- Disc that shuts the 63.5 mm port of a high vacuum valve, carrying a 65 x 3.5 mm FKM O-ring.
- Seat: flat, 74 mm outside. Shut, the gate's face rests on it.
- It hangs on a 4.97 mm pin, whose axis is 9.4 mm from the seat when shut. Carriage rests touch the gate's back 5 mm from that axis.
- On the pin, from 9 to 16.2 mm each side of the middle is free, within 6 mm of the axis.
- It lifts 2.2 mm, then slides aside until its centre is 72 mm from the port's. The port must then be clear. The ring must pass at least 0.5 mm above the seat, though the carriage can lean 0.6 mm toward it.
- The pin presses with up to 1.4 kN: seating plus 1 bar from behind the seat.
- 1e-8 mbar, 150 °C bakes, 2,500 cycles a year. The ring is renewed yearly and mustn't fall out.
- Yearly quantity: 400.

The O-ring's groove decides most of this part. It is 2.55 mm deep, so the ring stands out 0.95 mm. With the face on the seat that is 0.95 / 3.5 = 27% squeeze, and in travel 2.2 − 0.6 − 0.95 = 0.65 mm remains above the seat.

An open gate would let the ring drop, so the groove is a dovetail with a 3.1 mm throat for the 3.5 mm cord. The ring fills 9.6 of its 11.5 mm², which leaves room to swell in the bake. The lips are rounded 0.2 mm so that they don't cut it. A 7 mm pocket lets the cutter in and vents the groove.

At 77 mm the disc covers the seat. Open, its edge is 72 − 38.5 = 33.5 mm from the port's centre, 1.75 mm clear of the port. It is 4.4 mm thick: across its diameter, less the groove, the load makes 700 × 21.8 / 231 = 66 MPa on average, well within 304.

Two 6 mm lugs take the pin, with the space between them left free. I turn disc and boss from one blank and mill the boss down to the lugs. Welded lugs could warp the sealing face and trap gas.

The model, in CadQuery:

```python
"""Gate."""

import math

import cadquery as cq

PIN_HOLE = 5
GATE_D = 77
GATE_T = 4.4
RING_BORE, RING_CORD, DOVETAIL_W, DOVETAIL_H, DOVETAIL_ANGLE, DOVETAIL_R = 65, 3.5, 6.3, 2.55, 55, 0.2
DROP_D, DROP_R = 7, 30.5
LUG_H, LUG_IN, LUG_OUT, KNUCKLE, KNUCKLE_R = 5, 10, 16, 4.5, 4

# a dovetail groove keeps the O-ring
groove_r = (RING_BORE + RING_CORD) / 2
half_floor = DOVETAIL_W / 2
half_mouth = half_floor - DOVETAIL_H / math.tan(math.radians(DOVETAIL_ANGLE))
groove = (
    cq.Workplane("XZ")
    .polyline(
        [
            (groove_r - half_mouth, 0),
            (groove_r + half_mouth, 0),
            (groove_r + half_floor, DOVETAIL_H),
            (groove_r - half_floor, DOVETAIL_H),
        ]
    )
    .close()
    .revolve(360, (0, 0, 0), (0, 1, 0))
)

# lets the cutter in and vents the groove
drop = cq.Workplane("XY").center(DROP_R, 0).circle(DROP_D / 2).extrude(DOVETAIL_H)

lugs = (
    cq.Workplane("XY")
    .workplane(offset=GATE_T)
    .rarray(1, LUG_IN + LUG_OUT, 1, 2)
    .rect(2 * KNUCKLE, LUG_OUT - LUG_IN)
    .extrude(LUG_H + KNUCKLE)
    .edges("|Y and >Z")
    .fillet(KNUCKLE_R)
)

pin_hole = (
    cq.Workplane("XZ", origin=(0, 0, GATE_T + LUG_H))
    .circle(PIN_HOLE / 2)
    .extrude(GATE_D / 2, both=True)
)

gate = (
    cq.Workplane("XY")
    .circle(GATE_D / 2)
    .extrude(GATE_T)
    .cut(groove)
    .faces("<Z")
    .edges()
    .fillet(DOVETAIL_R)
    .cut(drop)
    .union(lugs)
    .cut(pin_hole)
)

result = gate
```
